Protective earth wires of a solar inverter meet on this part, in the bay where the installer works.
- Five wires of 6 mm² copper, each with an M5 ring lug under its own M5x10 screw and an 11 mm washer. Each must come off without loosening another.
- A fault may drive 6 kA through it until the installer's breaker opens, so it must conduct better than the wires.
- It is fixed to the front of an upright steel plate, which has two M4 threads 98 mm apart on a level line. The lug screws must not reach the plate.
- Room, from the middle between those threads: 62 mm to each side, 18 mm down, 34 mm up to the AC terminals, whose wires need most of that height.
- Sealed housing, but opened outdoors during installation; threads must not rust.
- Yearly number: 20,000.

A plain bar with a row of threads gives each wire its own screw. It is 112 x 12 x 10 mm. The five M5 threads are 17 mm apart, which leaves 6 mm between neighbouring washers, and two 4.5 mm holes at the ends match the plate's threads.

The weakest section is at a threaded hole: (12 - 5) x 10 = 70 mm². Brass of this kind conducts about 26% as well as copper, so that equals 18 mm² of copper, three times one wire.

The 10 mm thickness keeps the screws' ends off the plate: lug and washer take up 2 mm of each 10 mm screw, which so holds in 8 mm of thread, 1.6 diameters, and ends 2 mm short of the plate. The threads go right through, so the tap's chips fall out. With a height of 12 mm the bar leaves 28 mm below the AC terminals for their wires.

Brass C360 does not rust and cuts with short chips. Drawn bar already has the right section and a good surface, so it is only sawn to length, then drilled and tapped in a jig.

The part in CadQuery (millimetres):

```python
"""Earth bar."""

import cadquery as cq

CLEAR = {3: 3.4, 4: 4.5, 5: 5.5, 6: 6.6, 8: 9}
EARTH_BAR_X, EARTH_BAR_Z, EARTH_BAR = 98, 62, (112, 12, 10)
EARTH_BAR_SCREWS = [(EARTH_BAR_X + x, EARTH_BAR_Z) for x in (-49, 49)]
EARTH_WAYS = [(EARTH_BAR_X + (k - 2) * 17, EARTH_BAR_Z) for k in range(5)]


def about(origin, places):
    return [(place[0] - origin[0], place[1] - origin[1]) for place in places]


result = (
    cq.Workplane("XY")
    .box(*EARTH_BAR, centered=(True, True, False))
    .faces(">Z")
    .workplane(origin=(0, 0, 0))
    .pushPoints(about((EARTH_BAR_X, EARTH_BAR_Z), EARTH_WAYS))
    .hole(2 * 2.5)
    .faces(">Z")
    .workplane(origin=(0, 0, 0))
    .pushPoints(about((EARTH_BAR_X, EARTH_BAR_Z), EARTH_BAR_SCREWS))
    .hole(CLEAR[4])
)
```
